A robot's base is a box of folded steel panels welded between two sides. This is the right side. Datum: middle of the base at its lower edge; x right, y forward, z up. Its outer face is at x = 185.

The cross panels' faces run from y = 275, z = 0 up to 121, back to y = 45, up to 166, forward to 275, up to 268, back to 168 and up to 297; the deck's top is at 300. The removable rear panel's inner face is at y = −273.8; its M4 screws are at x = 167, z = 25 and 225. The chassis plate lies under z = 0, with an M4 screw from below at (160, −265); its rail stands up to z = 27 beside the panel, with its outer face at x = 182.5, from y = −248 to 248. A deck flange inside takes M6 screws at z = 272, y = −215, −185 and −88. A post fills the rear corner above z = 255.

A push on the robot's head brings 44 N m through the deck screws. Chlorinated mist settles on it. 200 a year.

The side must weld to the cross panels, so it is the same kind of sheet: DC01 steel, 1.21 mm, powder coated white after welding. One laser cut gives the whole stepped outline, including the slot open to the front. Its outer corners are rounded to follow the bends of the panels that meet it.

The rear edge turns inward as a flange 45 mm wide, which backs the rear panel. It stops at z = 241, 14 mm below the post. At its lower end a foot 38 mm wide and 24 mm long lies on the chassis. Flange and foot have 5.4 mm holes for pressed-in M4 nuts, because 1.21 mm is too thin to tap.

The deck's outer screws are 127 mm apart, so 44 N m puts 350 N on each. In a plain hole that is 350 / (6 × 1.21) = 48 MPa of bearing pressure, which the sheet takes without a doubler.

The model, in CadQuery:

```python
"""Right side."""

import cadquery as cq

SKIN = 1.21
SKIN_R = 1.5
CLEAR = {3: 3.4, 4: 4.5, 6: 6.6}  # ISO 273 medium
CLINCH = {3: 4.2, 4: 5.4, 6: 8.7}  # holes for self-clinching nuts and standoffs


def pair(x, y, at=(0, 0)):
    return [(at[0] + x, at[1] + y), (at[0] - x, at[1] + y)]


BASE_W, BASE_L, BASE_H = 370, 550, 300
END, INNER = BASE_L / 2, BASE_W / 2 - SKIN
NOSE_H, STEP_Y = 268, 168
SLOT_Z, SLOT_H, SLOT_Y = 121, 45, 45  # the lidar looks out here
SLOT_TOP = SLOT_Z + SLOT_H
REAR_FLANGE = 45
REAR_FLANGE_TOP = 241
SIDE_FOOT = (38, 24)
FLANGE_SCREWS, FOOT_SCREW_SPOTS = pair(167, 25) + pair(167, 225), pair(160, 10 - END)
SIDE_SCREWS, LOCK_SCREW = [(-215, 272), (-185, 272)], (-88, 272)


def at_z(z):
    return cq.Workplane("XY", origin=(0, 0, z))


def at_y(y):
    return cq.Workplane("XZ", origin=(0, y, 0))


def at_x(x):
    return cq.Workplane("YZ", origin=(x, 0, 0))


def holes(plane, spots, d, reach=5):
    """Round holes that reach so far to each side of the plane."""
    return plane.pushPoints(spots).circle(d / 2).extrude(reach, both=True)


def outline(plane, points, depth):
    """An extruded polygon; a third number rounds that corner."""
    body = plane.polyline([p[:2] for p in points]).close().extrude(depth)
    for u, v, radius in [p for p in points if len(p) > 2]:
        middle = plane.plane.toWorldCoords((u, v, depth / 2)).toTuple()
        body = body.edges(cq.selectors.NearestToPointSelector(middle)).fillet(radius)
    return body


screws = [*SIDE_SCREWS, LOCK_SCREW]

r, outer, rear = SKIN_R + SKIN, BASE_W / 2, SKIN - END

plate = outline(
    at_x(INNER),
    [
        (rear + r, 0),
        (END, 0, r),
        (END, SLOT_Z, r),
        (SLOT_Y, SLOT_Z, SKIN_R),
        (SLOT_Y, SLOT_TOP, SKIN_R),
        (END, SLOT_TOP),
        (END, NOSE_H, r),
        (STEP_Y, NOSE_H, SKIN_R),
        (STEP_Y, BASE_H, r),
        (rear + r, BASE_H),
    ],
    SKIN,
)
flange = outline(
    at_z(r),
    [
        (outer - REAR_FLANGE, rear),
        (outer, rear, r),
        (outer, rear + REAR_FLANGE),
        (INNER, rear + REAR_FLANGE),
        (INNER, rear + SKIN, SKIN_R),
        (outer - REAR_FLANGE, rear + SKIN),
    ],
    REAR_FLANGE_TOP - r,
)
foot = outline(
    at_x(outer - REAR_FLANGE),
    [
        (rear, SIDE_FOOT[1]),
        (rear, 0, r),
        (rear + SIDE_FOOT[1], 0),
        (rear + SIDE_FOOT[1], SKIN),
        (rear + SKIN, SKIN, SKIN_R),
        (rear + SKIN, SIDE_FOOT[1]),
    ],
    SIDE_FOOT[0],
)

result = (
    plate.union(flange)
    .union(foot)
    .cut(holes(at_x(outer), screws, CLEAR[6]))
    .cut(holes(at_y(rear), FLANGE_SCREWS[::2], CLINCH[4]))
    .cut(holes(at_z(0), FOOT_SCREW_SPOTS[:1], CLINCH[4]))
)
```
